The motor that drives a drone's spreading disc hangs in the open under a plastic plate, amid dust and wash water. It needs a housing that also takes its heat away.

All sizes from the motor's axis and the plate's underside:

- Motor: 57 mm across, 50 mm long, about 50 W of heat. It shifts 1.5 mm either way along the belt for tensioning.
- A soft heat pad, 52 mm across and 2.5 mm thick, lies on its lower end and works best at about 2 mm.
- Plate: round boss of 35 mm radius, and two screw points 39 mm to each side, square to the belt, for 3.9 mm tapping screws. Over the lead a tongue, 6.4 mm wide, hangs 18.5 mm down from the boss, 31 to 34.5 mm from the axis.
- Lead: 5 mm, leaves the motor sideways 22 mm below the plate, at 135° from the belt's direction. It is already connected when the housing goes on.
- Nothing may hang lower than 55 mm.
- The rotors blow air past it.
- Yearly: 3,000.

Heat rules out plastic. A cup turned from 6061-T6 bar shields the motor, conducts well and needs no mould at 3,000 a year.

The bore is 62 mm, 2.5 mm clear of the motor all round, so 1 mm is left when the motor is shifted for the belt. The inside is 52 mm deep: the pad is squeezed from 2.5 to 2 mm. At 3 W/mK it then passes 3 × 0.0021 / 0.002 = 3.2 W/K, so 50 W cost about 16 K. A 2 mm floor brings the cup to 54 mm, inside the 55 allowed.

The outside is 66 mm and widens to 70 at the top, to meet the boss. Two ears, 3 mm thick, carry the screw holes; they are milled from the same blank.

The lead's slot is 7 mm wide and open to the rim, so the cup slides up over a lead that is already in place. The plate's tongue then shuts the slot above the lead, but about 1 mm stays open round the lead itself.

Wash water that gets in there has to run out again: without a drain it would stand up to 26.5 mm deep round the motor. So a 5 mm hole goes through the wall under the slot, its middle 49.3 mm below the plate. Its lower edge is 0.2 mm above the floor, so the drill doesn't cut into the floor; the motor's lower end lies 2 mm up, on the pad.

CAD program (build123d, mm):

```python
"""Motor cup. The motor's axis is z, which points up; the plate's underside lies at z = 130. x runs along the belt, from the disc's axis toward the motor."""

import math
from build123d import *

SUB = Mode.SUBTRACT
CLEAR = {3: 3.4, 4: 4.5, 5: 5.5, 6: 6.6, 8: 9}  # clearance holes, ISO 273


def outline(points):
    """A flat face through points (x, y) or (x, y, corner radius)."""
    face = Face(Wire.make_polygon([(p[0], p[1], 0) for p in points]))
    for x, y, radius in (p for p in points if len(p) == 3 and p[2]):
        face = face.fillet_2d(radius, [face.vertices().sort_by_distance((x, y, 0))[0]])
    return face if face.normal_at().Z > 0 else -face


def prism(points, start, end, plane=Plane.XY):
    """An outline in a plane, drawn from start to end along the plane's normal."""
    face = outline(points) if isinstance(points, list) else points
    return Solid.extrude(plane.offset(start) * face, plane.z_dir * (end - start))


def oblong(x0, x1, y0, y1, radius=0):
    return [(x0, y0, radius), (x1, y0, radius), (x1, y1, radius), (x0, y1, radius)]


def block(x0, x1, y0, y1, z0, z1, radius=0):
    return prism(oblong(x0, x1, y0, y1, radius), z0, z1)


def rod(d, at, way, length):
    return Solid.make_cylinder(d / 2, length, Plane(at, z_dir=way))


ABOVE, BELOW = (0, 0, 1), (0, 0, -1)
PLATE_UNDER = 130
BELT_SPAN = 165
HEAD_SCREWS = [(BELT_SPAN, -39), (BELT_SPAN, 39)]
HEAD_R = 35
CUP_BOTTOM = 76
CUP_EAR, CUP_CABLE_Z, CUP_SLOT, CUP_LEAD, CUP_BORE, CUP_FLOOR = 3, 108, 7, Rot(0, 0, 135), 62, CUP_BOTTOM + 2
CUP_DRAIN, DRAIN_RISE = 5, 0.2  # the hole that lets wash water out, and its lower edge above the floor
CUP_PROFILE = [(0, CUP_BOTTOM), (HEAD_R - 2, CUP_BOTTOM, 2), (HEAD_R - 2, PLATE_UNDER - 10), (HEAD_R, PLATE_UNDER - 8), (HEAD_R, PLATE_UNDER), (0, PLATE_UNDER)]

with BuildPart() as cup:
    revolve(Plane.XZ * outline(CUP_PROFILE), Axis.Z)
    with BuildSketch(Plane.XY.offset(PLATE_UNDER)) as flange:
        Circle(HEAD_R)
        SlotCenterPoint((0, 0), (0, HEAD_SCREWS[1][1]), 10)
        fillet([v for v in flange.vertices() if abs(math.hypot(v.X, v.Y) - HEAD_R) < 0.01 and abs(v.Y) > 1], 4.2)
    extrude(amount=-CUP_EAR)
    add([rod(CUP_BORE, (0, 0, CUP_FLOOR), ABOVE, 60), CUP_LEAD * block(0, 40, -CUP_SLOT / 2, CUP_SLOT / 2, CUP_CABLE_Z - CUP_SLOT / 2, PLATE_UNDER)], mode=SUB)
    add([rod(CLEAR[4], (0, y, PLATE_UNDER), BELOW, CUP_EAR) for _, y in HEAD_SCREWS], mode=SUB)
    add(CUP_LEAD * rod(CUP_DRAIN, (0, 0, CUP_FLOOR + DRAIN_RISE + CUP_DRAIN / 2), (1, 0, 0), HEAD_R), mode=SUB)  # the drain, under the lead's slot

result = cup.part
```
